A microscope stage rises 26 mm on two rows of steel balls, one on each side of a hardened bar. Each row needs a cage that keeps its four 4 mm balls apart. The balls must stand 20 mm apart, because the outer two take the stage's tilting load over 60 mm.

The balls run in vee tracks, with a flat gap of 1.5 mm between the bar's face and the fixed track's face. The channel round them is 13.8 mm deep, with the ball centres 5 mm from its back, and 113 mm high, closed at both ends. With the stage fully down, the ball centres are 21, 41, 61 and 81 mm above the channel's lower end. Balls and cage travel half as far as the stage.

A cage can creep along its track over months of use, and it must then find its place again without service. The guide is greased. With two cages in each instrument, we use 40,000 a year.

The tracks carry the load, so the cage only spaces the balls. A flat strip is enough, and at 40,000 a year it is stamped. Brass slides well on hardened steel and doesn't rust if the grease thins.

The strip is 0.5 mm thick in a gap of 1.5 mm, so it floats between bar and track. Its holes are 4.1 mm wide, which lets the 4 mm balls roll freely. At 8 mm wide it keeps almost 2 mm of brass beside each hole and stays 1 mm off the channel's back.

Length does the second job. The cage moves 26/2 = 13 mm, and 99 + 13 = 112 mm fits the 113 mm channel with 0.5 mm to spare at each end. If the cage creeps further than that, the channel's end pushes it back at the next full stroke. To share the spare room equally, the row of holes sits 1 mm above the strip's middle.

The model, in FreeCAD:

```python
"""Ball cage, lying flat: x runs up the channel, from the middle of the row of holes.

PEDESTAL_Z is the height of the channel's lower end, and BALL_Z that of the row's middle with the stage fully down.
"""

import FreeCAD as App
import Part
from FreeCAD import Vector

PEDESTAL_Z = 73
CHANNEL_TOP = 186
STROKE = 26
BALL_D = 4
BALL_Z = 124
BALL_PITCH = 20
BALLS = 4
CAGE_T, CAGE_Z = 0.5, (PEDESTAL_Z + 0.5, CHANNEL_TOP - STROKE / 2 - 0.5)  # a cage that creeps is set back by the channel's ends

cage = Part.makeBox(CAGE_Z[1] - CAGE_Z[0], 8, CAGE_T, Vector(CAGE_Z[0] - BALL_Z, -4, 0))
corners = [e for e in cage.Edges if e.BoundBox.XLength < 0.01 and e.BoundBox.YLength < 0.01]
cage = cage.makeFillet(1, corners)

holes = [
    Part.makeCylinder(BALL_D / 2 + 0.05, CAGE_T + 2, Vector((i - (BALLS - 1) / 2) * BALL_PITCH, 0, -1))
    for i in range(BALLS)
]
cage = cage.cut(holes)

result = cage
Part.show(result)
```
